Two neighbouring panels of a folding screen are linked by this part along their full height. Each panel is 25 mm thick and has a round slot 7.4 mm across, centred 5 mm from its outer edge and 5 mm from one face. The slot is open over a quarter, with a mouth of about 6.1 mm. At the panel's ends it runs on through moulded corners, which narrow to 7.3 mm and stand 0.5 mm proud of the frame. There a recess takes a screw head; the floors of the two recesses are 1,703.9 mm apart.

The joint must fold from straight to face to face, hide the gap between the panels, and slide out when a panel is replaced. One panel may rest on the other through it with 140 N, and a tug of 100 N may pull them apart. The panels' uprights are aluminium and the screen is used indoors. Make 15,000 a year.

A rigid link with two pivots folds 180 degrees when each one turns 90, so the section is two round beads on a web. It is extruded in 6063-T6, sawn and anodised.

The beads are 7 mm: free in the 7.3 mm corners, yet too big for the 6.1 mm mouth. They are 11.4 mm apart. Face to face, the slots' offsets and the proud corners use 11 mm, so 0.4 mm remains. The 1 mm web blocks the view.

Each bead has an open 4 mm port, so a 4.8 mm tapping screw goes into each end without drilling. The screw heads carry the 140 N, and taking out the two at one end frees the strip.

The length is 1,705.1 mm, which gives 1.2 mm of end play. Aluminium keeps that play because it grows with the uprights; PVC would outgrow them by about 1.6 mm over 20 °C.

The model, in CadQuery:

```python
"""Hinge strip."""

from math import cos, radians, sin, tan
import cadquery as cq

HEIGHT = 1803
TIP_R = 0.4
PORT_OPEN = 60
PROUD = 0.5
RECESS_H = 5
BEAD_D = 7
BEAD_PITCH = 11.4
BEAD_PORT_D = 4
WEB_T = 1
STRIP_PLAY = 1.2
FOOT_T = 4
ARM_L = 80
ARM_SLOPE = 5
ARM_R = 16
BOSS_H = 20
SPACER_T = 6
WASHER_T = 0.5
CASTOR_H = 52
ARCH = ARM_L * sin(radians(ARM_SLOPE)) + (2 * ARM_R + FOOT_T) * (1 - cos(radians(ARM_SLOPE)))
FRAME_Z = CASTOR_H + WASHER_T + BOSS_H + FOOT_T + ARCH + SPACER_T  # underside of the bottom rail
FRAME_H = HEIGHT - PROUD - FRAME_Z
STRIP_L = FRAME_H + 2 * (PROUD - RECESS_H) + STRIP_PLAY


def screw_port(d):
    """A bore that is open toward +x."""
    flare = d * tan(radians(PORT_OPEN / 2))
    mouth = cq.Workplane("XY").polyline([(0, 0), (d, -flare), (d, flare)]).close().extrude(STRIP_L)
    return cq.Workplane("XY").circle(d / 2).extrude(STRIP_L).union(mouth)


def hinge_strip():
    """Two beads on a web, each with a screw port."""
    port = screw_port(BEAD_PORT_D).translate((BEAD_PITCH / 2, 0, 0))
    beads = (
        cq.Workplane("XY")
        .pushPoints([(-BEAD_PITCH / 2, 0), (BEAD_PITCH / 2, 0)])
        .circle(BEAD_D / 2)
        .extrude(STRIP_L)
    )
    return (
        cq.Workplane("XY")
        .rect(BEAD_PITCH, WEB_T)
        .extrude(STRIP_L)
        .union(beads)
        .cut(port)
        .cut(port.rotate((0, 0, 0), (0, 0, 1), 180))
        .edges("|Z")
        .fillet(TIP_R)
    )


result = hinge_strip()
```
